Insulating body of an RJ45 port on a network card; 40,000 a year.

Datum: x inward from the port's face, y from its middle, z up from the board.

- Plug 11.68 x 6.6, underside at z 1.7, latch downward. Latch held 2.4 behind the face; nose stopped at x 9.1. Pull 50 N, push 30 N.
- Eight spring contacts at 1.02 pitch, 0.4 wide, tips from x 3.7, resting at z 8.92.
- Their carrier, 14.3 wide, x 11.5 to 16, z 0.8 to 3.0 with its circuit board, enters from behind, followed by a magnetics block 14.2 wide, x 16 to 23.5, up to z 10.2.
- Lamps 1.5 x 1.9, back to x 10.2, at y ±7.7, underside at z 7.7, on holders 6.2 long centred at x 7.
- Board: edge at x 3, notched 6.5 wide to x 7.9; 3.2 holes at x 13.4, y ±5. Solder leads reach z -3.
- Bracket: inner face at x 1.9, window's lower edge at z -0.85.
- Metal shield outside: 17.2 wide, 11.2 high inside. Two wipers, 2.4 wide at z 5.3, run in from its face to x 5.8 beside the plug, their outer sides at up to y ±6.25. Spring fingers 1 wide, in its roof at y ±5 and in its sides at z 5.3, press on the bracket's window; their tips, at x 1.2, then dip up to 0.2 inside its walls.
- Survives soldering; flame-retardant.

Soldering heat, flame rating and thin loaded edges lead to PBT with 30% glass in a flame-retardant grade, UL 94 V-0, injection-moulded; the plain grade burns. The mould parts at the underside. One slide forms the plug's cavity from the front and another the bay from behind, with 0.5° of draft.

The cavity is 11.9 x 6.8 mm. Two catches beside a 4.06 mm throat hold the latch. Each takes 25 N at 0.56 mm on a section 0.9 mm high and 1.2 mm thick, so 25 x 0.56 / 0.216 = 65 MPa, about half the material's strength. The plug's nose stops on two lands, each about 1.7 mm wide, beside the contacts' channel.

Ribs 0.42 mm thick make a comb with 0.6 mm slots, which keeps the 0.4 mm contacts apart. A ledge across the bottom of the slots carries their tips.

Two 3 mm posts locate the housing in the board. At 3.8 mm they are longer than the leads and find their holes first. Two heels hang 1.4 mm below the board's face, past the window's lower edge, and stop the bracket.

CAD program (FreeCAD, mm):

```python
"""Jack housing."""

import math

import FreeCAD as App
import Part
from FreeCAD import Vector

JACK_L = 23.8
JACK_W = 17.6
JACK_H, DRAFT, HOUSING_GAP = 11.4, 0.5, 0.3
CAVITY_W, CAVITY_H, FLOOR, STOP_X = 11.9, 6.8, 1.7, 9.1
LATCH_W, LATCH_STEP, THROAT_W, CATCH_X = 6.3, 1.4, 4.06, 2.4
CHIN_X, CHIN_W, CHIN_H = 1.2, 9, 0.6  # the catches begin behind the bracket's face, clear of the chassis
HEEL_X, HEEL_L, HEEL_W, HEEL_H = 2.1, 0.8, 4, 1.4  # stops for the bracket
CHANNEL_X, CHANNEL_W, CHANNEL_Z, ROOF_Z = 3.6, 8.4, 2.6, 10.2  # room for the contacts
COMB_X, COMB_T, LEDGE_X, LEDGE_Z = 5, 0.42, 4.4, 8.92  # ribs that guide the contacts' tips, and the ledge on which these rest
BAY_X, BAY_W, BAY_Z, WELL_W, FLOOR_X, MODULE_X = 11.5, 14.4, 0.8, 11.4, 15.4, 16  # room for the insert
CARRIER_Z, CARRIER_T, INSERT_GAP = 1.6, 1.4, 0.1
POST_X = 13.4
POST_Y = 5
POST_D = 3
POST_L = 3.8
CONTACTS = 8
CONTACT_PITCH = 1.02
LAMP_Y = 7.7
LAMP_Z = 7.7
LAMP_W = 1.5
LAMP_L = 10.2
LAMP_LEADS = (4.5, 7, 9.5)
HOLDER_L, HOLDER_W = 6.2, 0.9  # sheathes the lamp's leads, and is held down by the shield's roof
FOIL = 0.2
FINGER_Y = 5
FINGER_Z = 5.3
FINGER_W = 1
FINGER_SLOT = 1.9
FINGER_DIP = 0.4
WIPER_W, WIPER_NOTCH, WIPER_LINE = 2.4, 0.4, [(FOIL / 2, 6.15), (5.2, 5.71), (5.8, 5.85)]  # a plug presses each aside by 0.2
NOSE_Z = FLOOR - LATCH_STEP
POST_PLACES = [(POST_X, s * POST_Y) for s in (-1, 1)]
X, Y, Z = Vector(1, 0, 0), Vector(0, 1, 0), Vector(0, 0, 1)
PLANES = {"XY": (X, Y, Z), "YZ": (Y, Z, X)}  # across, up, normal


def flared(plane, origin, w, h, length):
    """A rectangular core that widens by the draft along its length, with sharp corners."""
    growth = 2 * abs(length) * math.tan(math.radians(DRAFT))
    across, up, normal = PLANES[plane]
    sections = []
    for offset, g in ((0, 0), (length, growth)):
        middle = Vector(*origin) + normal * offset
        corners = [
            middle + across * (i * (w + g) / 2) + up * (j * (h + g) / 2)
            for i, j in ((-1, -1), (1, -1), (1, 1), (-1, 1))
        ]
        sections.append(Part.makePolygon(corners + corners[:1]))
    return Part.makeLoft(sections, True, True)


def block(origin, length, w, h):
    """A box that runs ahead and up from the middle of its lower front edge."""
    x, y, z = origin
    return Part.makeBox(length, w, h, Vector(x, y - w / 2, z))


def tapered(points, height):
    """A prism on a counterclockwise, right-angled outline that narrows by the draft, with rounded inner corners."""
    inset = height * math.tan(math.radians(DRAFT))
    count = len(points)
    inward = []
    for i in range(count):
        along = points[(i + 1) % count] - points[i]
        inward.append(Vector(-along.y, along.x, 0) * (inset / along.Length))

    faces = [Part.Face(Part.makePolygon(points + points[:1]))]
    arrivals, departures, arcs = [], [], []
    for i in range(count):
        before, after = inward[i - 1], inward[i]
        corner = points[i] + Z * height
        if before.cross(after).z > 0:
            arrivals.append(corner + before + after)
            departures.append(corner + before + after)
            arcs.append(None)
        else:
            arrivals.append(corner + before)
            departures.append(corner + after)
            middle = corner + (before + after) * math.sqrt(0.5)
            arcs.append(Part.Arc(arrivals[i], middle, departures[i]).toShape())
            faces.append(Part.makeLine(points[i], arrivals[i]).revolve(points[i], Vector(0, 0, -1), 90))

    rim = []
    for i in range(count):
        j = (i + 1) % count
        if arcs[i]:
            rim.append(arcs[i])
        rim.append(Part.makeLine(departures[i], arrivals[j]))
        faces.append(Part.Face(Part.makePolygon([points[i], points[j], arrivals[j], departures[i], points[i]])))
    faces.append(Part.Face(Part.Wire(rim)))
    return Part.Solid(Part.Shell(faces))


def make_rib(y):
    """A rib of the comb, with a round tip."""
    r = COMB_T / 2
    start, end, z = 2 * CHANNEL_X - COMB_X, COMB_X - r, FLOOR + CAVITY_H
    a, b = Vector(start, y - r, z), Vector(end, y - r, z)
    c, d = Vector(end, y + r, z), Vector(start, y + r, z)
    outline = Part.Wire([
        Part.makeLine(a, b),
        Part.Arc(b, Vector(COMB_X, y, z), c).toShape(),
        Part.makeLine(c, d),
        Part.makeLine(d, a),
    ])
    return Part.Face(outline).extrude(Vector(0, 0, JACK_H))


def jack_cores():
    """The hollows of a jack's housing: those that open to the front, to the rear and downward."""
    depth = WIPER_LINE[-1][0] + 0.3
    front = flared("YZ", (STOP_X, 0, FLOOR + CAVITY_H / 2), CAVITY_W, CAVITY_H, -STOP_X).multiFuse([
        block((0, 0, FLOOR - LATCH_STEP), CATCH_X, LATCH_W, 2 * LATCH_STEP),
        # room for the wipers
        flared("YZ", (depth, 0, FINGER_Z), 2 * (WIPER_LINE[0][1] + 0.15), WIPER_W + WIPER_NOTCH, -depth),
    ])

    cores = []
    # channel, well, the carrier's grooves, bay
    for x, w, z0, z1, end in (
        (CHANNEL_X, CHANNEL_W, CHANNEL_Z, ROOF_Z, BAY_X),
        (BAY_X, WELL_W, BAY_Z, ROOF_Z + 0.08, MODULE_X),
        (BAY_X, BAY_W, BAY_Z, CARRIER_Z + CARRIER_T, MODULE_X),
        (MODULE_X, BAY_W + 0.1, BAY_Z, ROOF_Z + 0.12, JACK_L),
    ):
        cores.append(flared("YZ", (x, 0, (z0 + z1) / 2), w, z1 - z0, end - x))
    rear = cores[0].multiFuse(cores[1:]).removeSplitter()
    for i in range(CONTACTS + 1):
        rear = rear.cut(make_rib((i - CONTACTS / 2) * CONTACT_PITCH))
    ledge = block((CHANNEL_X, 0, FLOOR + CAVITY_H), LEDGE_X - CHANNEL_X, CAVITY_W, LEDGE_Z - FLOOR - CAVITY_H)
    rear = rear.cut(ledge)

    under = block((CATCH_X, 0, 0), BAY_X - CATCH_X, LATCH_W, CHANNEL_Z).multiFuse([
        block((0, 0, -CHIN_H), CATCH_X, THROAT_W, CHIN_H + FLOOR),
        block((0, 0, 0), CHIN_X, JACK_W, NOSE_Z),
        block((FLOOR_X, 0, 0), JACK_L - FLOOR_X, BAY_W, BAY_Z),
    ])
    return front, rear, under


def make_jack_body():
    w, top = JACK_W - 2 * HOUSING_GAP, JACK_H - HOUSING_GAP
    # room for the lamps' holders
    notch_x0 = LAMP_LEADS[1] - (HOLDER_L + 0.4) / 2
    notch_x1 = LAMP_LEADS[1] + (HOLDER_L + 0.4) / 2
    notch_y = LAMP_Y - (HOLDER_W + INSERT_GAP) / 2
    side = [
        (HOUSING_GAP, w / 2),
        (notch_x0, w / 2),
        (notch_x0, notch_y),
        (notch_x1, notch_y),
        (notch_x1, w / 2),
        (JACK_L - HOUSING_GAP, w / 2),
    ]
    outline = [Vector(x, -y, 0) for x, y in side] + [Vector(x, y, 0) for x, y in reversed(side)]
    housing = tapered(outline, top)
    for s in (-1, 1):
        housing = housing.cut(flared("XY", (0, s * (LAMP_Y + 0.2), LAMP_Z), 2 * LAMP_L + 0.6, LAMP_W + 0.5, JACK_H))
        # the fingers' tips dip in here
        housing = housing.cut(flared("XY", (0, s * w / 2, FINGER_Z - FINGER_W), 2 * LAMP_LEADS[0], 2 * FINGER_DIP, JACK_H))
        housing = housing.cut(flared("XY", (0, s * FINGER_Y, top - FINGER_DIP), 2 * CATCH_X, FINGER_SLOT, JACK_H))
    # catches and heels hang before the board's edge
    housing = housing.fuse(block((CHIN_X, 0, -CHIN_H), CATCH_X - CHIN_X, CHIN_W, CHIN_H))
    for s in (-1, 1):
        housing = housing.fuse(block((HEEL_X, s * (LATCH_W + HEEL_W) / 2, -HEEL_H), HEEL_L, HEEL_W, HEEL_H))
    # longer than the leads, which they lead in
    tip_r = POST_D / 2 - POST_L * math.tan(math.radians(DRAFT))
    for x, y in POST_PLACES:
        post = Part.makeCone(POST_D / 2, tip_r, POST_L, Vector(x, y, 0), Vector(0, 0, -1))
        tip = min(post.Edges, key=lambda edge: edge.CenterOfMass.z)
        housing = housing.fuse(post.makeChamfer(0.4, [tip]))
    return housing.removeSplitter()


housing = make_jack_body()
for core in jack_cores():
    housing = housing.cut(core)

result = housing.removeSplitter()
Part.show(result)
```
